Fine metal powder lies on a square piston that sinks step by step in a steel sleeve. Design the wiper that keeps this powder from a rubber gas seal lower down.

- Sleeve: ground stainless steel, 424 mm square inside, with sharp corners.
- Seat: a ledge round the piston's top plate. The plate's core is 400 mm square with R6 corners, and the ledge lies 10 mm below its top. A flat plate above closes the seat.
- Motion: 495 mm of travel at up to 25 mm/s, mostly in steps of 25 to 75 µm.
- The wiper must follow small errors of sleeve and piston, and must not score the sleeve when grains lodge in it.
- It needn't hold gas; the rubber seal does that.
- Argon atmosphere. The seat is water-cooled.
- It is replaced from above when worn.
- First fit: 40 a year.

Felt suits a wiper that works in loose powder: grains sink into it instead of being dragged along the sleeve, and it gives way where the gap varies. It lets gas through, which is allowed here.

The seal is one square frame cut from 10 mm sheet, so it has no joints through which powder could run. Its height fills the seat, and the plate above keeps it there.

The window is 400 mm square with R6 corners and fits round the piston's core. Outside, the frame measures 427.6 mm, which is 3.6 mm more than the sleeve. Each side is therefore 13.8 mm wide in a space of 12 mm. This squeeze of 1.8 mm, or 13%, presses the felt on the sleeve and takes up wear.

The outer corners are left square, because the sleeve's corners are sharp. Rounded ones would leave four channels for the powder.

CAD program (FreeCAD, mm):

```python
"""Powder seal."""

import FreeCAD as App
import Part
from FreeCAD import Vector

BORE = 424
SEAL_W, SEAL_SQUEEZE, FELT_H = 12, 1.8, 10


def pad(size, r=0):
    """A square felt block centred on the z axis, with round corners if r is given."""
    block = Part.makeBox(size, size, FELT_H, Vector(-size / 2, -size / 2, 0))
    if r:
        corners = [e for e in block.Edges if abs(e.tangentAt(e.FirstParameter).z) > 0.9]
        block = block.makeFillet(r, corners)
    return block


seal = pad(BORE + 2 * SEAL_SQUEEZE)
window = pad(BORE - 2 * SEAL_W, r=6)

result = seal.cut(window)
Part.show(result)
```
